This is the spine of an eight-rotor drone, used outdoors; 200 a year. Millimetres from the body's centre in the arm plane: x across, y aft, z up.

- Arm fittings at 45°, z=±15, with their seals, fill both sides from |y|=59 outward. Countersunk M3 from above: (±70,±46.7), (±46.7,±70), (±70,±93.3), (±88.7,±65.4). Each arm lifts 100 N, 430 from centre. Under the front pair and the rear pair a 2 mm aluminium tie, z=-17 to -15, is screwed to both fittings and takes their pull from side to side.
- Two packs, together 131 x 210, lie above; 20 mm straps at y=±28. With them off, arm plugs are reached from above.
- Pack stops: M3 at (48,109), (12,109), both into a plate below, and (-48,109); repeated half a turn round.
- End covers, y=±113: M3 at x=±80, z=18.5 and -43.5.
- Canopy seal: z=48.
- Floor, z=-61: M3 at (±76,±100), (±76,±45).
- Leg sockets, x=±84: M4 at y=±15.5, z=-53 and -43.5; 3 mm dowels at y=±22.5, z=-43.5.
- Mast: 6 mm tube at (-87.3,45), foot z=-17, set screw z=5; 11 mm lead grommet at y=26, z=-4.

Nearly every interface repeats along y, so one extruded section can carry them all. A solid block of 186 x 226 x 109 mm would weigh 12.4 kg before milling.

The section is an H. A 2.6 mm deck lies directly on the arm fittings and takes their push. As extruded, its underside isn't flat enough to seat them: the die must add 0.5 mm there, from x=±42 to ±80, which is milled off level with the notches to the section drawn. Hollow rails beside it stiffen the edges and are notched from y=59 outward for the fittings. Bosses run the whole length at x=±80, so the cover screws are simply tapped into both ends.

The lower walls are 6 mm thick, to give the M4 leg screws their thread. Elsewhere triangular pockets 4.5 mm deep leave 1.5 mm between ribs, and 3 mm where a boss runs behind them. The upper walls are 2.6 mm, with pockets of 1.2 mm.

Four deck windows save mass and let the arm plugs through; slots beside the packs take the straps. The mast stands through one rail, and a 3 mm drain in each rail lets rain out.

The model, in FreeCAD:

```python
"""Body core."""

import math
import FreeCAD as App
import Part
from FreeCAD import Vector

PITCH = {1.6: 0.35, 2: 0.4, 2.5: 0.45, 3: 0.5, 4: 0.7}              # ISO 261 coarse
CLEARANCE = {1.6: 1.8, 2: 2.4, 2.5: 2.9, 3: 3.4, 4: 4.5}            # ISO 273 medium
SUNK_HEAD = 6.72                            # ISO 10642 M3
DRILL_ANGLE = 140
CORE_X, CORE_Y = 84, 113                    # half width, half length
CORE_TOP, CORE_BOTTOM = 48, -61
CORE_WALL, LOWER_WALL = 2.6, 6
ROOT_HALF = 15                              # half height of the arm roots, which lie under the deck
DECK_TOP = ROOT_HALF + CORE_WALL
RAIL_X, RAIL_FOOT, RAIL_CHIN = 93, -21, -17
LEDGE_X, LEDGE_T, LIP_X = 73, 4, 78
PORT_X, PORT_Z, PORT_BOSS = 80, (18.5, -43.5), 3.5
PORT_THREAD = 7
NOTCH_Y, NOTCH_R = 59, 2.1
DECK_WINDOWS = [(-33, 0, 54, 64), (33, 0, 54, 64), (0, -73, 76, 58), (0, 73, 76, 58)]       # x, y, wide, long
WINDOW_R = 6
STRAP_Y = 28
STRAP_SLOT = (68.5, 6, 26)
RAIL_SLOTS, RAIL_SLOT = (-26, 0, 26), (6, 22)
RAIL_MIDDLE = CORE_X + 3.3
UPPER_TRUSS = dict(y=(-104, 104), z=(24, 43), bays=4, depth=1.2)
LOWER_TRUSS = dict(y=(30, 104), z=(-55, -25), bays=2, depth=4.5)
TRUSS_RIB, TRUSS_R = 4, 3.2
FLOOR_SCREW_X = 76
FLOOR_SCREW_Y = 100
BRACKET_SCREW_Y = 45
DRAIN_D, DRAIN_Y = 3, RAIL_SLOTS[-1]        # lets the rain out of each rail
ROOT_EARS = [(82.5, -16.5), (82.5, 16.5), (115.5, 16.5), (109, -16.5)]
SHELF_SCREW = 109
STOP_SCREW_X = -48
INLET_X = 30
INLET_SCREW = 18
MAST_AT = (-RAIL_MIDDLE, 45)
MAST_BASE_D = 6
MAST_FOOT = -ROOT_HALF - 2
MAST_SCREW_Z = 5
MAST_GATE = 5.4                             # the rail's slot has the centre of its round end so near the seat's centre, and opens it for the lead
MAST_GROMMET, MAST_GROMMET_AT = dict(groove=11, wall=CORE_WALL, lip=14), (RAIL_SLOTS[-1], -4)                              # the lead's plug passes its hole
SOCKET_SCREW_Y, SOCKET_SCREW_Z, SOCKET_PIN_Y = 15.5, (-53, PORT_Z[1]), 22.5
KEY_PIN_D = 3
SIDES = (1, -1)
X, Y, Z = Vector(1, 0, 0), Vector(0, 1, 0), Vector(0, 0, 1)


def four(a, b):
    return [(i * a, j * b) for i in SIDES for j in SIDES]


def polar(r, angle):
    return r * math.cos(math.radians(angle)), r * math.sin(math.radians(angle))


def turned(point, angle):
    c, s = polar(1, angle)
    return point[0] * c - point[1] * s, point[0] * s + point[1] * c


def outline(points, blend=0):
    """A flat face with these corners, rounded by blend."""
    if not blend:
        return Part.Face(Part.makePolygon(points + points[:1]))
    arcs = []
    for k, p in enumerate(points):
        a = (points[k - 1] - p).normalize()
        b = (points[(k + 1) % len(points)] - p).normalize()
        half = a.getAngle(b) / 2
        reach = blend / math.tan(half)
        middle = (a + b).normalize() * (blend / math.sin(half) - blend)
        arcs.append((p + a * reach, p + middle, p + b * reach))
    edges = []
    for k, arc in enumerate(arcs):
        edges.append(Part.LineSegment(arcs[k - 1][2], arc[0]).toShape())
        edges.append(Part.Arc(*arc).toShape())
    return Part.Face(Part.Wire(edges))


def slot(x, low, high, wide):
    """A slot in the deck along y, with the centres of its round ends at low and high."""
    r, z = wide / 2, DECK_TOP
    a, b = Vector(x + r, low, z), Vector(x + r, high, z)
    c, d = Vector(x - r, high, z), Vector(x - r, low, z)
    return Part.Face(Part.Wire([
        Part.LineSegment(a, b).toShape(),
        Part.Arc(b, Vector(x, high + r, z), c).toShape(),
        Part.LineSegment(c, d).toShape(),
        Part.Arc(d, Vector(x, low - r, z), a).toShape(),
    ]))


def drilled(body, points, out, d, depth, pointed=False):
    """Holes into a face that looks along out."""
    tip = d / 2 / math.tan(math.radians(DRILL_ANGLE / 2))
    into = out * -1
    points = [Vector(*p) for p in points]
    body = body.cut([Part.makeCylinder(d / 2, depth, p, into) for p in points])
    if pointed:
        body = body.cut([Part.makeCone(d / 2, 0, tip, p + into * depth, into) for p in points])
    return body


def core_depth(size, thread):
    return thread + 2 * PITCH[size]


def tapped(body, points, out, size, thread):
    """Blind threads, with the core hole below them."""
    body = drilled(body, points, out, size, thread)
    return drilled(body, points, out, size - PITCH[size], core_depth(size, thread), pointed=True)


def countersunk(body, points, out, depth):
    body = drilled(body, points, out, CLEARANCE[3], depth)
    return body.cut([Part.makeCone(SUNK_HEAD / 2, 0, SUNK_HEAD / 2, Vector(*p), out * -1) for p in points])


ROOT_SCREWS = [(i * x, j * y) for i, j in four(1, 1) for x, y in (turned(ear, 45) for ear in ROOT_EARS)]
SOCKET_SCREWS = [(j * SOCKET_SCREW_Y, z) for z in SOCKET_SCREW_Z for j in SIDES]
SOCKET_PINS = [(j * SOCKET_PIN_Y, SOCKET_SCREW_Z[1]) for j in SIDES]
COVER_SCREWS = [(i * PORT_X, z) for z in PORT_Z for i in SIDES]
FLOOR_SCREWS, BRACKET_SCREWS = four(FLOOR_SCREW_X, FLOOR_SCREW_Y), four(FLOOR_SCREW_X, BRACKET_SCREW_Y)
SHELF_SCREWS = [(j * (INLET_X + i * INLET_SCREW), j * SHELF_SCREW) for j, i in four(1, 1)]
STOP_THREADS = [(j * STOP_SCREW_X, j * SHELF_SCREW) for j in SIDES]
MAST_INLET = (CORE_WALL - CORE_X, *MAST_GROMMET_AT)


def core_section():
    """The extrusion's outline and its two voids, as (x, z)."""
    wall, lower, boss, ledge = CORE_X - CORE_WALL, CORE_X - LOWER_WALL, PORT_X - PORT_BOSS, CORE_BOTTOM + LEDGE_T
    high, low = PORT_Z
    half = [(wall, ROOT_HALF), (wall, -ROOT_HALF), (lower, RAIL_CHIN), (lower, low + PORT_BOSS), (boss, low + PORT_BOSS), (boss, low - PORT_BOSS),
            (lower, low - PORT_BOSS), (lower, ledge), (LEDGE_X, ledge), (LEDGE_X, CORE_BOTTOM), (CORE_X, CORE_BOTTOM), (CORE_X, RAIL_FOOT),
            (RAIL_X, RAIL_CHIN), (RAIL_X, DECK_TOP), (CORE_X, DECK_TOP), (CORE_X, CORE_TOP), (LIP_X, CORE_TOP), (LIP_X, CORE_TOP - CORE_WALL),
            (wall, CORE_TOP - CORE_WALL), (wall, high + PORT_BOSS), (boss, high + PORT_BOSS), (boss, DECK_TOP)]
    void = [(CORE_X, -ROOT_HALF), (RAIL_X - CORE_WALL, -ROOT_HALF), (RAIL_X - CORE_WALL, ROOT_HALF), (CORE_X, ROOT_HALF)]
    return half + [(-x, z) for x, z in half[::-1]], [void, [(-x, z) for x, z in void[::-1]]]


def extrusion(points):
    return outline([Vector(x, -CORE_Y, z) for x, z in points]).extrude(Y * (2 * CORE_Y))


def truss(y, z, bays, depth):
    """Triangular pockets between zigzag ribs, as (y, z)."""
    step = (y[1] - y[0]) / bays
    pockets = []
    for k in range(bays):
        a, b = y[0] + k * step, y[0] + (k + 1) * step
        if k % 2:
            a, b = b, a
        rib = math.copysign(TRUSS_RIB, b - a)
        pockets.append([(a + rib, z[0]), (b - rib / 2, z[0]), (b - rib / 2, z[1] - TRUSS_RIB / 2)])
        pockets.append([(a + rib / 2, z[0] + TRUSS_RIB / 2), (b - rib, z[1]), (a + rib / 2, z[1])])
    return pockets


def deck_windows():
    windows = []
    for x, y, wide, long in DECK_WINDOWS:
        corners = [(-1, -1), (1, -1), (1, 1), (-1, 1)]
        windows.append(outline([Vector(x + i * wide / 2, y + j * long / 2, DECK_TOP) for i, j in corners], WINDOW_R))
    return windows


rim, voids = core_section()
body = extrusion(rim).cut([extrusion(void) for void in voids])

# notches for the arm roots, pockets in the walls, threads for the leg sockets
notches = []
for i, j in four(1, 1):
    near, far = j * NOTCH_Y, j * (2 * CORE_Y - NOTCH_Y)
    corners = [(near, -ROOT_HALF), (far, -ROOT_HALF), (far, ROOT_HALF), (near, ROOT_HALF)]
    notch = outline([Vector(i * RAIL_X, y, z) for y, z in corners], NOTCH_R)
    notches.append(notch.extrude(X * (-i * (RAIL_X - CORE_X + CORE_WALL))))
body = body.cut(notches).removeSplitter()

lower = truss(**LOWER_TRUSS)
mirrored = [[(-y, z) for y, z in pocket] for pocket in lower]
for i in SIDES:
    for pockets, depth in ((truss(**UPPER_TRUSS), UPPER_TRUSS["depth"]), (lower + mirrored, LOWER_TRUSS["depth"])):
        body = body.cut([outline([Vector(i * CORE_X, y, z) for y, z in pocket], TRUSS_R).extrude(X * (-i * depth)) for pocket in pockets])
    body = drilled(body, [(i * CORE_X, y, z) for y, z in SOCKET_SCREWS], X * i, 4, CORE_X - PORT_X + PORT_BOSS)
    body = drilled(body, [(i * CORE_X, y, z) for y, z in SOCKET_PINS], X * i, KEY_PIN_D - 0.02, CORE_X - PORT_X + PORT_BOSS)

# deck
openings = deck_windows()
reach = (STRAP_SLOT[2] - STRAP_SLOT[1]) / 2
for x, y in four(STRAP_SLOT[0], STRAP_Y):
    openings.append(slot(x, y - reach, y + reach, STRAP_SLOT[1]))
reach = (RAIL_SLOT[1] - RAIL_SLOT[0]) / 2
for i in SIDES:
    for y in RAIL_SLOTS:
        end = y + reach
        if i < 0 and y == RAIL_SLOTS[-1]:
            end = MAST_AT[1] - MAST_GATE
        openings.append(slot(i * RAIL_MIDDLE, y - reach, end, RAIL_SLOT[0]))
body = body.cut([opening.extrude(Z * -CORE_WALL) for opening in openings])
body = countersunk(body, [(x, y, DECK_TOP) for x, y in ROOT_SCREWS], Z, CORE_WALL)
for spots, d in ((SHELF_SCREWS, CLEARANCE[3]), (STOP_THREADS, 3)):
    body = drilled(body, [(x, y, DECK_TOP) for x, y in spots], Z, d, CORE_WALL)

# the mast's seat, set screw and lead; drains
body = drilled(body, [(*MAST_AT, DECK_TOP)], Z, MAST_BASE_D + 0.1, DECK_TOP - MAST_FOOT)
body = drilled(body, [(-RAIL_X, MAST_AT[1], MAST_SCREW_Z)], X * -1, 2.5, CORE_WALL)
body = drilled(body, [MAST_INLET], X, MAST_GROMMET["groove"], CORE_WALL)
body = drilled(body, [(i * RAIL_MIDDLE, DRAIN_Y, -ROOT_HALF) for i in SIDES], Z, DRAIN_D, -ROOT_HALF - RAIL_FOOT)

# threads for the floor and the end covers
body = drilled(body, [(x, y, CORE_BOTTOM) for x, y in FLOOR_SCREWS + BRACKET_SCREWS], Z * -1, 3, LEDGE_T)
for j in SIDES:
    body = tapped(body, [(x, j * CORE_Y, z) for x, z in COVER_SCREWS], Y * j, 3, PORT_THREAD)

result = body
Part.show(result)
```
